A fuse board, a fan and the earth terminals of a plasma generator are built up on one carrier, which then drops onto the floor of the case. In case coordinates (x from the connector end, y from the centre line), two M3 screws come up through the floor at (143, ±46), and a 10 mm post rises at (77.5, -43). The board needs M3 standoffs at x = 90.5 and 157.5, y = -71.5 and 31.5, the fan at x = 46 and 78, y = -11 and 21, and M4 earth studs stand at (60, -54), (58, -70) and (76, -56). Neighbours leave free x = 36 to 200 and y = -80 to 60 mm. The load is under 10 N in warm, dry air, and 400 a year are wanted.

The carrier lies flat on the floor, so it needs no folds for stiffness. It only has to hold press-in hardware and conduct to earth. I laser-cut it from 2 mm 5052-H32 and leave it bare, so that studs, standoffs and tray are one earthed piece.

- **Outline:** 126 x 131 mm, from x = 38 to 164 and y = -78 to 53. That leaves 6.5 mm from the centres of the outermost standoff holes to the edge. The corners are rounded 3 mm.
- **Hardware:** ten 4.2 mm holes take self-clinching standoffs and the two M3 nuts, and three 4 mm holes take the earth studs. These holes are reamed after cutting, because clinching needs a true size.
- **Post:** a 12 mm hole clears the 10 mm post by 1 mm all round.

CAD program (FreeCAD, mm):

```python
"""Tray."""

import FreeCAD as App
import Part
from FreeCAD import Vector

BOTH = (-1, 1)
CLINCH_HOLE = 4.2
STUD_HOLE = 4
CORNER_R = 3
PLATE_SCREWS = [(77.5, 71), (77.5, -43), (314, 71), (331, -67)]  # screws through the case's floor; the second holds the post
POST_D = 10
SHEET = 2
TRAY_SIZE, TRAY_AT = (126, 131), (101, -12.5)
TRAY_SCREWS = [(143, s * 46) for s in BOTH]
FUSE_AT = (124, -20)
FUSE_MOUNTS = [(s * 33.5, t * 51.5) for s in BOTH for t in BOTH]
FAN_AT = (62, 5)
FAN_PITCH = 32
FUSE_POSTS = [(FUSE_AT[0] + x, FUSE_AT[1] + y) for x, y in FUSE_MOUNTS]
FAN_POSTS = [(FAN_AT[0] + s * FAN_PITCH / 2, FAN_AT[1] + t * FAN_PITCH / 2) for s in BOTH for t in BOTH]
EARTH_STUDS = [(60, -54), (58, -70), (76, -56)]
TRAY_CLINCHES = [(FUSE_POSTS + FAN_POSTS + TRAY_SCREWS, CLINCH_HOLE), (EARTH_STUDS, STUD_HOLE)]
TRAY_HOLES = [([PLATE_SCREWS[1]], POST_D + 2)]


def oblong(size, r, centre, height):
    corner = Vector(centre[0] - size[0] / 2, centre[1] - size[1] / 2, 0)
    box = Part.makeBox(size[0], size[1], height, corner)
    return box.makeFillet(r, [e for e in box.Edges if e.BoundBox.ZLength > height / 2])


tray = oblong(TRAY_SIZE, CORNER_R, TRAY_AT, SHEET)
holes = [
    Part.makeCylinder(d / 2, SHEET, Vector(x, y, 0))
    for points, d in TRAY_HOLES + TRAY_CLINCHES
    for x, y in points
]

result = tray.cut(holes)
Part.show(result)
```
